A drone's motor arms come in pairs, one above the other, and each arm's root is gripped by two clamps. This part is the body between an upper and a lower clamp.
- Datum: the point midway between the arms' axes, which are level and 125 mm apart.
- Each arm sits in a sleeve of 33 mm outside diameter. A separate cap closes over each sleeve with two M4 x 20 screws, 21 mm to each side of the axis, which reach 7.5 mm into this part. The screws must be able to draw the sleeve tight. The caps' outer faces are screwed to two decks, 165 mm apart.
- A 2 mm rib lies against one side, 26 mm from the axes' plane, with M4 x 10 screws 22 mm above and below the datum.
- Each arm pushes up or down with as much as 1.04 kN, both arms together.
- Mass matters: there are 16 in a craft.
- 320 a year.

Both half bores belong in one piece, because the arms' spacing and parallelism then come from a single milling pass and not from assembly. I mill it from 6061 plate, 52 mm wide and 12 mm along the arms.

The piece is 124 mm high, so each end stops 0.5 mm short of its arm's axis. That leaves room for the cap screws to close on the sleeve. The M4 threads are 9 mm deep, more than the screws use.

A 32 x 66 mm window takes out about 67 g and leaves two 10 mm columns, with 13 mm of metal under each bore. At the rib's screw holes the columns still have 200 mm² together. With both arms pushing the same way, 2.08 kN would give 10 MPa if the columns shared it evenly. But the rib takes the push off at one side, so its column carries each arm's 1.04 kN from that arm's end to the nearer rib screw: 13 MPa on the 80 mm² at the hole. The arms also push 26 mm from the rib, which makes 27 N m for each. If the column took that alone, it would add 203 MPa of bending, 216 MPa in all, and 6061-T6 yields at about 240 MPa. The decks relieve it. They hold the part upright against both arms' 54 N m with 0.33 kN each, 60 mm beyond the rib's screws. That takes 20 N m off the column, and leaves 7 N m, or 54 MPa, and so about 67 MPa in all.

The rib's holes run through one column into the window, so they are easy to tap and to clear of chips.

The part in CadQuery (millimetres):

```python
"""Root saddle. The inner halves of an upper and a lower root clamp in one piece; z runs along the arms."""

import cadquery as cq

ARM_GAP = 125
POST_W = 52
POST_T = 12
POST_WINDOW = (32, 66)
SPLIT = 0.5
CLAMP_SCREW_Y = 21
CLAMP_THREAD = 9
RIB_SCREW_Z = 22
LINER_D = 33
SADDLE_H = ARM_GAP - 2 * SPLIT

window = cq.Workplane("XY").box(*POST_WINDOW, POST_T).edges("|Z").fillet(8)

saddle = (
    cq.Workplane("XY")
    .box(POST_W, SADDLE_H, POST_T)
    .faces(">Z")
    .workplane(origin=(0, 0, 0))
    .pushPoints([(0, -ARM_GAP / 2), (0, ARM_GAP / 2)])
    .hole(LINER_D)
    .cut(window)
)

for end in ("<Y", ">Y"):
    saddle = (
        saddle.faces(end)
        .workplane(origin=(0, 0, 0))
        .pushPoints([(-CLAMP_SCREW_Y, 0), (CLAMP_SCREW_Y, 0)])
        .hole(4, CLAMP_THREAD + 3)
    )

saddle = (
    saddle.faces(">X")
    .workplane(origin=(0, 0, 0))
    .pushPoints([(-RIB_SCREW_Z, 0), (RIB_SCREW_Z, 0)])
    .hole(4, POST_T)
)

result = saddle
```
